- Front body of a hydraulic motor: carries the output shaft and bolts the motor to a machine. Datum: the mounting face, z rearward.
- Machine: 82.5 mm register, 6.4 deep; four M12 screws on a 106.4 circle, put in from behind with a ring spanner.
- Shaft: 35 mm seal land up to z = 6, then a 46 mm collar up to z = 11.
- Seals: dust seal 35 x 42 x 3.5; shaft seal 35 x 52 x 5, with up to 30 bar behind it.
- Two tapered bearing cups, 68 mm outside, with a spacer between them: z = 15.5 to 48.5.
- Next body: flat face at z = 45, O-ring 70 x 2, four M10 screws on a 104 circle midway between the M12s, 54 kN each, 15 mm engaged.
- Bearing loads: 26 kN front, 16 kN rear.
- Room: 145 mm square.
- 8,000 a year, outdoors.

The housing has to give two sets of four screws their own room on nearly the same circle. I make the flange a 101.5 mm square standing on its corner, 18 mm thick, with the M12 holes in its corners. Four lugs for the M10 threads rise between them. The sides between the lugs are scooped out, and 28 mm spot faces at z = 16.5 seat the screws. That still leaves 5.2 mm of iron outside the cups' bore, and 2.2 mm outside the O-ring's recess at the rear face.

Sand-cast ductile iron suits this shape and volume. It parts at the flange's back, with 1° of draft each way.

The shaft seal goes in from inside against a 2.4 mm wall. Pressure then pushes it onto the wall: 3 N/mm² on 1,160 mm² is 3.5 kN, which would otherwise drive it out. The cups share one bore of 67.99 mm for a press fit, against a shoulder of 65 mm. The M10 holes are tapped 21 mm deep, so the screws cannot bottom.

CAD program (CadQuery, mm):

```python
"""Bearing housing."""

from math import radians, sqrt, tan
import cadquery as cq

HOUSING_L = 45
FRONT_HALF = 51.5
SIDE_R = 260
CORNER_R = 15
CAST_R = 3
DRAFT = 1
TIE_CIRCLE = 104
TIE_D = 10
TIE_CORE = 8.5
TIE_TAPPED = 21
TIE_DRILLED = 23.5
GLAND_DEPTH = 1.5
PILOT_D, PILOT_H, MOUNT_CIRCLE, MOUNT_HOLE = 82.5, 6.4, 106.4, 13.5
FLANGE_SIDE, FLANGE_R, FLANGE_T, MOUNT_SINK = 101.5, 16, 18, 14.5
NECK_R, SCOOP_R, MOUNT_SEAT_D, Z_MOUNT_SEAT = 41, 44, 28, 16.5  # room for washers and a ring spanner
LAND_D = 35
DUST_D, DUST_W = 42, 3.5
SEAL_D, SEAL_W, Z_SEAL = 52, 5, -0.5
BEARING_D = 68
BEARING_W = 19
CUP_W = 14.5
CUP_SHOULDER_D = 65
CUP_SEAT_D = BEARING_D - 0.01
Z_BEARING = 11
FRONT_GLAND_D = 74
CUP_INSET = BEARING_W - CUP_W
PILOT = [(PILOT_D / 2 - 0.6, -PILOT_H), (PILOT_D / 2, 0.6 - PILOT_H), (PILOT_D / 2, 0)]
HOUSING_BORE = [
    (DUST_D / 2 + 0.2, -PILOT_H), (DUST_D / 2, 0.5 - PILOT_H), (DUST_D / 2, DUST_W - PILOT_H),
    (LAND_D / 2 + 0.5, DUST_W - PILOT_H), (LAND_D / 2 + 0.5, Z_SEAL),
    (SEAL_D / 2, Z_SEAL), (SEAL_D / 2, Z_SEAL + SEAL_W), (SEAL_D / 2 + 0.4, Z_SEAL + SEAL_W + 1),
    (CUP_SHOULDER_D / 2, Z_SEAL + SEAL_W + 1), (CUP_SHOULDER_D / 2, Z_BEARING + CUP_INSET),
    (CUP_SEAT_D / 2, Z_BEARING + CUP_INSET), (CUP_SEAT_D / 2, HOUSING_L - GLAND_DEPTH - 0.6),
    (BEARING_D / 2 + 0.3, HOUSING_L - GLAND_DEPTH), (FRONT_GLAND_D / 2, HOUSING_L - GLAND_DEPTH), (FRONT_GLAND_D / 2, HOUSING_L)]


def to_axis(points):
    """A turned contour, closed to the axis."""
    return (
        cq.Workplane("XZ")
        .polyline([(0, points[0][1]), *points, (0, points[-1][1])])
        .close()
        .revolve(360, (0, 0, 0), (0, 1, 0))
    )


def point_length(d, angle=140):
    return d / 2 / tan(radians(angle / 2))


def lugs(height):
    """A square with bulging sides, round corners and a scoop in each side, drafted from the parting."""
    side = SIDE_R - FRONT_HALF  # the bulge's centre lies this far behind the axis
    scoop = NECK_R + SCOOP_R
    inner = SIDE_R - CORNER_R
    outer = SCOOP_R + CORNER_R

    # centres of the rounds at the square's corner and at the scoop's end
    corner = (sqrt(2 * inner**2 - side**2) - side) / 2
    end_x = (inner**2 - outer**2 - side**2 + scoop**2) / (2 * (side + scoop))
    end_y = sqrt(outer**2 - (scoop - end_x) ** 2)

    # points where the arcs meet
    k = SIDE_R / inner
    ax, ay = scoop + (end_x - scoop) * SCOOP_R / outer, end_y * SCOOP_R / outer
    bx, by = (end_x + side) * k - side, end_y * k
    cx, cy = (corner + side) * k - side, corner * k
    points = [(NECK_R, 0), (ax, ay), (bx, by), (cx, cy), (cy, cx), (by, bx), (ay, ax)]

    outline = cq.Workplane("XY", origin=(0, 0, FLANGE_T)).moveTo(ax, -ay)
    for _ in range(4):
        outline = outline.threePointArc(points[0], points[1])
        for point in points[2:]:
            outline = outline.tangentArcPoint(point, relative=False)
        points = [(-y, x) for x, y in points]
    return outline.close().extrude(height, taper=DRAFT)


def housing_body():
    """The bearing housing's flange and its lugs, parted at the flange's back."""
    flange = cq.Sketch().rect(FLANGE_SIDE, FLANGE_SIDE, angle=45).vertices().fillet(FLANGE_R).reset()
    coves = (
        cq.Workplane("XZ")
        .moveTo(FLANGE_SIDE / 2, FLANGE_T - CAST_R / 2)
        .rect(2 * CAST_R, CAST_R)
        .extrude(FLANGE_SIDE / 3, both=True)
        .cut(
            cq.Workplane("XZ")
            .moveTo(FLANGE_SIDE / 2 + CAST_R, FLANGE_T - CAST_R)
            .circle(CAST_R + 0.1)
            .extrude(FLANGE_SIDE / 3, both=True)
        )
        .intersect(lugs(-FLANGE_T).rotate((0, 0, 0), (0, 0, 1), 45))
    )
    body = (
        cq.Workplane("XY", origin=(0, 0, FLANGE_T))
        .placeSketch(flange)
        .extrude(-FLANGE_T, taper=DRAFT)
        .union(lugs(HOUSING_L - FLANGE_T))
    )
    body = (
        body.edges()
        .filter(lambda e: e.geomType() == "CIRCLE" and abs(e.radius() - SCOOP_R) < 0.01)
        .fillet(CAST_R)
    )
    for angle in range(45, 360, 90):
        body = body.union(coves.rotate((0, 0, 0), (0, 0, 1), angle))
    return body


housing = housing_body().union(to_axis(PILOT)).cut(to_axis(HOUSING_BORE))

# mounting holes, countersunk from the front, and their seats
front = cq.Workplane(cq.Plane(origin=(0, 0, 0), xDir=(1, 0, 0), normal=(0, 0, -1)))
housing = (
    housing.copyWorkplane(front)
    .polarArray(MOUNT_CIRCLE / 2, 0, 360, 4)
    .cskHole(MOUNT_HOLE, MOUNT_SINK, 90, depth=FLANGE_T)
)
housing = housing.cut(
    cq.Workplane("XY", origin=(0, 0, Z_MOUNT_SEAT))
    .polarArray(MOUNT_CIRCLE / 2, 0, 360, 4)
    .circle(MOUNT_SEAT_D / 2)
    .extrude(HOUSING_L)
)

# tapped holes for the ties, each ending in the drill's point
tie = (
    cq.Workplane("XZ", origin=(TIE_CIRCLE / 2, 0, HOUSING_L))
    .polyline([
        (0, 0), (TIE_D / 2, 0), (TIE_D / 2, -TIE_TAPPED), (TIE_CORE / 2, -TIE_TAPPED),
        (TIE_CORE / 2, -TIE_DRILLED), (0, -TIE_DRILLED - point_length(TIE_CORE))])
    .close()
    .revolve(360, (0, 0, 0), (0, 1, 0))
)
for angle in range(45, 360, 90):
    housing = housing.cut(tie.rotate((0, 0, 0), (0, 0, 1), angle))

result = housing
```
